We need the ring that carries the 42 magnets of an outrunner motor and closes the magnetic circuit behind them. It spins at up to 4,000 rpm on a crop spraying drone.

Measure downward from the shoulder of the motor's bell, against which the ring's top face is seated:
- bell spigot: 109.94 mm in diameter, 0 to 3 mm
- magnets: 109.9 mm outside diameter, 4 to 24 mm, 170 g in total
- fixed motor base: top face at 29 mm; the ring must not touch it

Spigot and magnets are both glued in. Reckon with 1 T at the backs of the magnets and 12.5 N m of peak torque. Nothing limits the outside diameter, but every gram is lifted in flight. The ring is exposed to rain and spray. 2,400 a year are needed.

The ring must conduct flux, so it is steel; plain S235 does that cheaply. It is turned, because the glue gap depends on a round bore, and painted against rust. The bore is masked, since a coat of only 0.05 mm would take 0.1 mm off its diameter and leave no room for glue. What stays bare in it is lacquered once the spigot and magnets are glued in.

One 110 mm bore takes both spigot and magnets, with 0.06 to 0.1 mm on the diameter for glue. Chamfers at both ends help them in.

The wall follows from the magnets. A pole is 8.2 mm wide, and half of its flux turns each way, so 4.1 mm at 1 T crowds into the wall. At 3 mm that gives about 1.4 T, which mild steel still carries well. Strength isn't critical: at 4,000 rpm the magnets add only about 3 MPa of hoop stress.

The outside is therefore 116 mm. The length of 28 mm covers the magnets with 4 mm to spare below and stops 1 mm above the fixed base.

The model, in CadQuery:

```python
"""Flux ring. z points up, and the shoulder of the motor's bell lies at z = 84."""

import cadquery as cq

MOTOR_D = 116
FLUX_BORE, FLUX_BOTTOM, FLUX_TOP = 110, 56, 84
FLUX_OUTSIDE = [(MOTOR_D - 1, FLUX_BOTTOM), (MOTOR_D, FLUX_BOTTOM + 0.5), (MOTOR_D, FLUX_TOP)]
FLUX_INSIDE = [(FLUX_BORE + 1, FLUX_BOTTOM), (FLUX_BORE, FLUX_BOTTOM + 0.5), (FLUX_BORE, FLUX_TOP - 0.3), (FLUX_BORE + 0.6, FLUX_TOP)]


def half_section(outside, inside):
    """Half the section of a round piece about z, from rising lists of (diameter, z)."""
    points = [(d / 2, z) for d, z in outside + inside[::-1]]
    return cq.Workplane("XZ").polyline(points).close()


ring = half_section(FLUX_OUTSIDE, FLUX_INSIDE).revolve(360, (0, 0, 0), (0, 1, 0))

result = ring
```
